Behind the thumb pad of a reel's steel lever is a gap to the housing's rim, where line or a glove could catch. This part fills most of the gap, and touches first if the lever is ever bent inward.
- Seat on the lever: flat, 7.3 to 8 mm wide. In it are a hole 2.0 mm across and 2.5 mm deep, which is the datum, and an M2 thread 4.5 mm above it, 3.9 mm deep. The seat ends at a step 8.1 mm above the datum, and about 3 mm below it.
- Rim: anodised aluminium. At the closest end of the lever's swing it passes 3.8 mm from the seat at the centreline and 2.8 mm from it at 3.8 mm to one side. It must not be touched in normal use.
- No load but knocks.
- Salt water, sun.
- 6,000 a year, fitted by hand.

If this piece ever meets the rim, it shouldn't scratch the anodising, so I mould it in black acetal.

It is a block 7.6 mm wide and 10.4 mm long, from 2.4 mm below the datum hole to 8.0 mm above, just short of the step. Where the seat is narrowest, the block overhangs it by 0.15 mm a side, which does no harm. At 2.4 mm thick it fills most of the gap. The tight place is one long edge, where the rim comes within 2.8 mm of the seat. A 0.8 mm radius round the inner face brings the clearance there to about half a millimetre.

A moulded peg, 1.8 mm across and 2 mm long, drops into the datum hole and stops the shoe from turning, so one M2 x 4 screw is enough. Its head sinks into a 4.3 mm counterbore 1.6 mm deep and ends flush. That leaves a 0.8 mm land under the head and 3.2 mm of screw for the thread.

The sides have 1 degree of draft, and the mould parts at the seat.

The part in FreeCAD (millimetres):

```python
"""Lever shoe.

The seat is the plane X = 16, with the lever on its +X side and the rim toward -X.
The datum hole's axis is at Y = 0, Z = 22, and Z points up, toward the step.
"""

import math

import FreeCAD as App
import Part
from FreeCAD import Vector

SHOE_SEAT, SHOE_Z, SHOE_W, SHOE_T = 16, (19.6, 30), 7.6, 2.4
SHOE_PEG = 22
SHOE_SCREW = 26.5
SHOE_LAND = 0.8

corner_r = 1.2
inset = SHOE_T * math.tan(math.radians(1))
rim = SHOE_SEAT - SHOE_T
z0, z1 = SHOE_Z
y1 = SHOE_W / 2
yc, zc = y1 - corner_r, z1 - corner_r  # axis of the corner at +Y, +Z


def face(*points):
    return Part.Face(Part.makePolygon([Vector(*p) for p in points + points[:1]]))


# Two drafted bars cross, and a quarter cone fills each corner
long_bar = face(
    (SHOE_SEAT, -yc, z0),
    (SHOE_SEAT, -yc, z1),
    (rim, -yc, z1 - inset),
    (rim, -yc, z0 + inset),
).extrude(Vector(0, 2 * yc, 0))

wide_bar = face(
    (SHOE_SEAT, -y1, z0 + corner_r),
    (SHOE_SEAT, y1, z0 + corner_r),
    (rim, y1 - inset, z0 + corner_r),
    (rim, -y1 + inset, z0 + corner_r),
).extrude(Vector(0, 0, z1 - z0 - 2 * corner_r))

corner = face(
    (SHOE_SEAT, yc, zc),
    (SHOE_SEAT, y1, zc),
    (rim, y1 - inset, zc),
    (rim, yc, zc),
).revolve(Vector(SHOE_SEAT, yc, zc), Vector(1, 0, 0), 90)
corners = [corner, corner.mirror(Vector(0, 0, 0), Vector(0, 1, 0))]
corners += [c.mirror(Vector(0, 0, sum(SHOE_Z) / 2), Vector(0, 0, 1)) for c in corners]

shoe = long_bar.multiFuse([wide_bar] + corners).removeSplitter()
rim_face = min(shoe.Faces, key=lambda f: f.CenterOfMass.x)
shoe = shoe.makeFillet(0.8, rim_face.Edges)

peg = Part.makeCylinder(1.8 / 2, 2, Vector(SHOE_SEAT, 0, SHOE_PEG), Vector(1, 0, 0))

screw = Vector(rim, 0, SHOE_SCREW)
hole = Part.makeCylinder(2.3 / 2, SHOE_T + 1, screw, Vector(1, 0, 0))
counterbore = Part.makeCylinder(4.3 / 2, SHOE_T - SHOE_LAND, screw, Vector(1, 0, 0))

result = shoe.fuse(peg).cut(hole.fuse(counterbore)).removeSplitter()
Part.show(result)
```
